Two of these, joined by a sliding tube, make one telescopic drive shaft between gearbox and wheel; a car has eight, so 96 are made a year. The outer end turns in an 11 mm cup and is held there by a cross: a barrel 4.96 mm in diameter and 9 mm long, with a 2 mm pin through its middle. The joint must swing 37°. Measured from the joint's centre, the tube has a 5 mm bore, starts at 19 mm, and is driven by a 2 mm pin at 23 mm. The two joint centres of a shaft come as close as 73.6 mm. Torque is 1.3 N m at up to 3,300 rpm.

At 1.3 N m a solid 4.95 mm bar sees about 54 MPa in shear, and near 80 MPa at the driving pin's hole. Sintered nylon would twist off, so the part is steel C45, turned from each end and blackened.

The joint end is a 10.9 mm ball, bored 5 mm for the barrel. A slot 2.4 mm wide crosses that bore and runs 4.2 mm past the centre toward the shaft. It gives the 2 mm pin room to swing 40°, 3° more than asked.

The stud is 35 mm long, so two of them facing each other keep 3.6 mm apart at the shortest distance, and each laps 16 mm into the tube. The hole at 23 mm is reamed to 1.98 mm, so that the driving pin presses in and stays. One shape serves both ends of the shaft.

The model, in build123d:

```python
"""Half shaft."""

from functools import cache
from math import radians, sin, sqrt, tan
from build123d import *

SHAFT_D = 5
PIN_D = 2
PIN_SEAT = PIN_D - 0.02
JOINT_BALL = 10.9
FORK_W = 2.4
FORK_FLOOR = 4.2
STUD_D = SHAFT_D - 0.05
STUD_L = 35
STUD_PIN_Z = 23
CUT = Mode.SUBTRACT
HERE = Location()
PLANES = {"x": Plane.YZ, "y": Plane.XZ, "z": Plane.XY}


def outline(plane, points, radius=0):
    """A face through corners (a, b) or (a, b, radius)."""
    spots, ends, edges = [Vector(p[:2]) for p in points], [], []
    for k, p in enumerate(spots):
        r = points[k][2] if len(points[k]) > 2 else radius
        back, ahead = (spots[k - 1] - p).normalized(), (spots[(k + 1) % len(spots)] - p).normalized()
        half = radians(back.get_angle(ahead)) / 2
        run = r / tan(half)
        ends.append((p + back * run, p + (back + ahead).normalized() * (r / sin(half) - r), p + ahead * run) if r else (p,))
    for before, corner in zip(ends[-1:] + ends, ends):
        edges.append(Edge.make_line(before[-1], corner[0]))
        if len(corner) > 1:
            edges.append(Edge.make_three_point_arc(*corner))
    return plane * Face(Wire(edges))


def prisms(axis, outlines, span, radius=0, mode=Mode.ADD, at=HERE):
    low, high = sorted(span)
    plane = Plane(at * PLANES[axis].offset(-high if axis == "y" else low).location)
    extrude([outline(plane, points, radius) for points in outlines], amount=high - low, dir=plane.z_dir, mode=mode)


def prism(axis, points, span, radius=0, mode=Mode.ADD, at=HERE):
    """An outline in the other two coordinates, extruded along an axis over span."""
    prisms(axis, [points], span, radius, mode, at)


def corners(a, b):
    return [(a[0], b[0]), (a[1], b[0]), (a[1], b[1]), (a[0], b[1])]


def block(x, y, z, radius=0, mode=Mode.ADD, at=HERE):
    prism("z", corners(x, y), z, radius, mode, at)


def aim(point, way):
    """A place whose z axis points that way."""
    return Plane(point, z_dir=Vector(*map(float, way))).location


def boss(axis, centre, span, d, mode=Mode.ADD, at=HERE):
    """A round boss along an axis, centred in the other two coordinates; a list of centres gives a pattern."""
    k, (low, high) = "xyz".index(axis), sorted(span)
    with Locations(*[at * aim((*c[:k], low, *c[k:]), [axis == a for a in "xyz"]) for c in (centre if isinstance(centre, list) else [centre])]):
        Cylinder(d / 2, high - low, align=(Align.CENTER, Align.CENTER, Align.MIN), mode=mode)


def bore(axis, centre, span, d, at=HERE):
    boss(axis, centre, span, d, CUT, at)


def turned(profile, axis="z", mode=Mode.ADD, at=HERE):
    """A closed profile of (diameter, place along the axis), revolved."""
    frame = at * {"x": Rot(0, 90, 0), "y": Rot(-90, 0, 0), "z": HERE}[axis]
    section = outline(Plane(frame * Plane.XZ.location), [(p[0] / 2, *p[1:]) for p in profile])
    revolve(section, Axis(frame.position, Plane(frame).z_dir), mode=mode)


def about(half, middle=0):
    return middle - half, middle + half


def chamfered_bar(d, start, end, edge=0.3):
    return [(d - 2 * edge, start), (d, start + edge), (d, end - edge), (d - 2 * edge, end)]


BALL_END = sqrt(JOINT_BALL**2 - STUD_D**2) / 2
STUD = [(STUD_D, BALL_END), *chamfered_bar(STUD_D, 0, STUD_L)[2:]]
CENTRE_HOLE = 2


@cache
def make_half_shaft():
    """One of the two ends of a drive shaft: its forked ball takes the cross barrel, and lets the pin swing 40 degrees."""
    with BuildPart() as shaft:
        Sphere(JOINT_BALL / 2, rotation=(90, 0, 0))
        bore("z", (0, 0), (-JOINT_BALL, -BALL_END), JOINT_BALL)
        turned([(0, 0), (STUD_D, 0), *STUD[1:], (CENTRE_HOLE, STUD_L), (0, STUD_L - CENTRE_HOLE / 2)])
        block(about(JOINT_BALL), about(FORK_W / 2), (-JOINT_BALL, FORK_FLOOR), 0, CUT)
        bore("y", (0, 0), about(JOINT_BALL), SHAFT_D)
        bore("y", (0, STUD_PIN_Z), about(STUD_D), PIN_SEAT)
    return shaft.part


result = make_half_shaft()
```
